- Purpose: a dark, glossy panel beside the button of a household robot. It hides an infrared receiver and must let the remote's signal through.
- Yearly need: 50,000.
- Datum: x along the body from its centre, z from the glass, mm.
- The shell's top is a crown, z = 78 at the centre, radius 630 along x and 410 across. The panel must lie flush with it.
- It lies in a recess 19.7 wide with a round end at x = 49.3. The shell can spare up to 1.5 of depth.
- A window in the shell under it, 12 x 12, runs from x = 54 to 66. The receiver's board lies below, at z = 63.
- At the other end it meets a light ring, 22.5 across, centred at x = 80.
- Spray, wiping and fingers; no other load.

This panel is seen at close range, so the surface decides how it is made. I mould it in a dark polycarbonate grade that passes infrared and looks black.

It is 1.3 mm thick, and both faces follow the crown, so it lies flush in a recess of even depth. The width is 19.5 mm, which leaves about 0.1 mm on each side for fitting. One end is round. The other is cut hollow by the ring's circle: the ring is wider than the panel, so the panel ends in two points that hug it.

A gate on the top or the edge would show. A stub 1.6 mm across on the underside takes it instead, at x = 63. It hangs down through the shell's window to z = 72, 9 mm clear of the board. The rest of the underside is plain, so it can be glued on the recess's floor around the window.

The part in FreeCAD (millimetres):

```python
"""Inlay."""

import math
import FreeCAD as App
import Part
from FreeCAD import Vector

CROWN_Z = 78
CROWN_R = (630, 410)
DRAFT = 1
BUTTON_X = 80
RING_D = 22.4
INLAY_X, INLAY_W, INLAY_T = 49.5, 19.4, 1.3
INLAY_STUB = (63, 3, 72)  # the inlay is gated through this stub
COLLAR_Z = 68.5


def tan(degrees):
    return math.tan(math.radians(degrees))


def dome(top, radii=CROWN_R, reach=(150, 80)):
    """All that lies under a crown."""
    drop = [[r * r / (2 * big) * k for k in (1, -1, 1)] for r, big in zip(reach, radii)]
    surface = Part.BezierSurface()
    surface.increase(2, 2)
    for i in range(3):
        for j in range(3):
            pole = Vector((i - 1) * reach[0], (j - 1) * reach[1], top - drop[0][i] - drop[1][j])
            surface.setPole(i + 1, j + 1, pole)
    return surface.toShape().extrude(Vector(0, 0, -70))


def crown(x, y=0):
    return CROWN_Z - x * x / (2 * CROWN_R[0]) - y * y / (2 * CROWN_R[1])


def post(at, root, tip, d, draft=DRAFT):
    """A boss or core pin along z, d across at its tip."""
    height = abs(tip - root)
    return Part.makeCone(d / 2 + height * tan(draft), d / 2, height,
                         Vector(at[0], at[1], root), Vector(0, 0, 1 if tip > root else -1))


def oval(a, b, r, z):
    a, b = Vector(a[0], a[1], z), Vector(b[0], b[1], z)
    along = (b - a).normalize() * r
    side = Vector(along.y, -along.x, 0)
    return Part.Wire([Part.LineSegment(a + side, b + side).toShape(),
                      Part.Arc(b + side, b + along, b - side).toShape(),
                      Part.LineSegment(b - side, a - side).toShape(),
                      Part.Arc(a - side, a - along, a + side).toShape()])


def lug(a, b, r, root, tip, draft=DRAFT):
    """A drafted pad or slot with round ends about a and b."""
    grow = abs(tip - root) * tan(draft)
    return Part.makeLoft([oval(a, b, r + grow, root), oval(a, b, r, tip)], True, True)


def inlay_outline(play):
    return lug((INLAY_X + INLAY_W / 2, 0), (BUTTON_X, 0), INLAY_W / 2 + play, CROWN_Z, COLLAR_Z, 0.5)


def button_hole():
    return post((BUTTON_X, 0), COLLAR_Z - 1, CROWN_Z, RING_D + 0.05, 0.6)


inlay = inlay_outline(0)
inlay = inlay.common(dome(CROWN_Z))
inlay = inlay.cut(dome(CROWN_Z - INLAY_T))
inlay = inlay.cut(button_hole())
inlay = inlay.fuse(post(INLAY_STUB, crown(INLAY_STUB[0]) - INLAY_T / 2, INLAY_STUB[2], 1.6))

result = inlay.removeSplitter()
Part.show(result)
```
